A beech bar, 16 mm thick and 20 mm high at its tips, rocks up to about 19 degrees each way and works a link at each tip. We need a strong end on the wood for the link's joint to screw to, because screws in end grain work loose.

The joint is a rod end with a steel ball, 12 mm long and 6 mm bored, its end face about 8 mm across. An M6 x 20 screw goes through the ball along the bar's length. The ball's face stands 5 mm off the bar's tip, which gives the tilting eye its room. The bar will be drilled to suit you.

The link pulls with up to 110 N at right angles to the bar, at the ball's centre. Outdoors, damp at times. Six a year.

The screw needs a metal thread and the wood needs a long, gentle hold. A turned pin of 303 stainless does both, and damp wood won't rust it.

An 8.9 mm spigot goes 26 mm into a 9 mm hole, with room for glue. The 110 N acts 11 mm outside the tip and presses the wood with about 3 MPa at most, low for beech. The hole leaves 3.5 mm of wood on each side. A 3 mm cross hole, 19 mm in, takes a pin through bar and steel, so the hold doesn't rest on glue alone.

A 14 mm flange, 2 mm thick, bears on the end grain and sets the depth. In front of it a 9 mm neck, 3 mm long, meets the ball and leaves space for the tilting eye.

The M6 thread is 10 mm deep. The screw enters 8 mm, so it clamps the ball before it bottoms.

The model, in CadQuery:

```python
"""Bar end. z = 0 is the face that meets the ball; the bar's tip is at z = 5 and the spigot runs on along +z."""

import math
import cadquery as cq

PITCH = {2: 0.4, 2.5: 0.45, 3: 0.5, 4: 0.7, 5: 0.8, 6: 1, 8: 1.25, 12: 1.75, 16: 1}
CORE = {2: 1.6, 2.5: 2.05, 3: 2.5, 4: 3.3, 5: 4.2, 6: 5, 8: 6.8, 12: 10.2}
DRILL_POINT = 140
LINK_SPACER = (9, 5)
LINK_FLANGE = (14, 2)
BAR_END_L, BAR_END_THREAD, BAR_PIN_D, BAR_PIN_IN = 26, 10, 3, 19  # tapped steel ends, glued and pinned in the wood


def point_of(d):
    return d / 2 / math.tan(math.radians(DRILL_POINT / 2))


def core_depth(d, thread):
    return thread + 3 * PITCH[d]


def tapped(d, thread):
    """The room of a blind tapped hole below z = 0."""
    r, depth = CORE[d] / 2, core_depth(d, thread)
    return (
        cq.Workplane("XZ")
        .polyline([(0, 0), (d / 2, 0), (d / 2, -thread), (r, -thread), (r, -depth), (0, -depth - point_of(2 * r))])
        .close()
        .revolve(360, (0, 0), (0, 1))
    )


def ball_seat(spigot, length):
    """The outside of what a rod end's ball is screwed to: a neck, a flange and a spigot."""
    (neck, high), (flange, thick) = LINK_SPACER, LINK_FLANGE
    return (
        cq.Workplane("XY")
        .circle(neck / 2)
        .extrude(high - thick)
        .faces(">Z")
        .workplane()
        .circle(flange / 2)
        .extrude(thick)
        .faces(">Z")
        .workplane()
        .circle(spigot / 2)
        .extrude(length)
        .faces(">Z")
        .edges()
        .chamfer(0.3)
    )


pin_hole = (
    cq.Workplane("YZ", origin=(0, 0, LINK_SPACER[1] + BAR_PIN_IN))
    .circle(BAR_PIN_D / 2)
    .extrude(LINK_SPACER[0], both=True)
)

end = (
    ball_seat(LINK_SPACER[0] - 0.1, BAR_END_L)
    .cut(tapped(6, BAR_END_THREAD).rotate((0, 0, 0), (1, 0, 0), 180))
    .cut(pin_hole)
)

result = end
```
